- Covers a wooden bunk on a boat trailer, so that the painted hull can slide on and rest there without scratches.
- Bunk: 90 mm wide, 45 mm high, 2,040 mm long, with 10 mm radii on its long edges.
- The hull lies on the 90 mm face. Its sides may touch while the boat is being winched on.
- Steel plates are screwed to the underside, which must stay bare.
- Load: up to half of a 580 kg boat, about 2.8 kN.
- Soaked in sea water, then dried in the sun.
- Make 20 a year.

The load is gentle: 2.8 kN over the flat 70 mm of the bunk's top is only about 20 kPa. What matters is a surface softer than the paint that can be renewed, so I use 3 mm felt, glued on. It is polyester needle felt, because wool would rot in the wet, and the glue is a waterproof contact adhesive.

It is one strip, cut flat to the bunk's full 2,040 mm plus a 41 mm tongue at the aft end, and folded over a form of the bunk. The folds follow the 10 mm radii, so the felt lies close at the edges, where the hull first touches.

Both sides are covered too, because the boat can come on crooked. They stop 6.5 mm above the underside, which keeps felt out from under the steel plates; there it would pack down and let the screws come loose.

The boat comes on over the bunk's square aft end. A strip that ended flush there would leave the whole end, 90 by 45 mm, as bare wood that can scratch a hull that comes in low. So the tongue is folded down over the end and glued. It is 70 mm wide, like the flat of the bunk's top, so that it folds along a straight line, and it stops level with the sides. The wood beside it stays bare, but lies 3 mm behind the face of the felt.

The part in FreeCAD (millimetres):

```python
"""Bunk carpet. z runs forward along the bunk, whose aft end is at -140; y is up, from the middle of the bunk's section."""

import math

import FreeCAD as App
import Part
from FreeCAD import Vector

BUNK = (90, 45)
BUNK_SPAN = (-140, 1900)
CARPET = 3
BUNK_R = 10
TONGUE_WIDE = BUNK[0] - 2 * BUNK_R  # the flat of the bunk's top

y = (BUNK[1] + CARPET) / 2
low, top, aft = 8 - y, BUNK[1] / 2, BUNK_SPAN[0]


def rounded_block(wide, high, radius):
    """A block along the bunk from low up to high, with its two upper long edges rounded."""
    block = Part.makeBox(wide, high - low, BUNK_SPAN[1] - aft, Vector(-wide / 2, low, aft))
    edges = [e for e in block.Edges if e.BoundBox.ZLength > 1 and e.CenterOfMass.y > 0]
    return block.makeFillet(radius, edges)


outside = rounded_block(BUNK[0] + 2 * CARPET, top + CARPET, BUNK_R + CARPET)
inside = rounded_block(BUNK[0], top, BUNK_R)
carpet = outside.cut(inside)

# the tongue, folded down over the bunk's aft end
x = -TONGUE_WIDE / 2
a = Vector(x, top + CARPET, aft)
b = Vector(x, low, aft)
c = Vector(x, low, aft - CARPET)
d = Vector(x, top, aft - CARPET)
k = CARPET * math.sqrt(0.5)
bend = Part.Arc(d, Vector(x, top + k, aft - k), a).toShape()
profile = Part.Wire([*Part.makePolygon([a, b, c, d]).Edges, bend])
tongue = Part.Face(profile).extrude(Vector(TONGUE_WIDE, 0, 0))

result = carpet.fuse(tongue).removeSplitter()
Part.show(result)
```
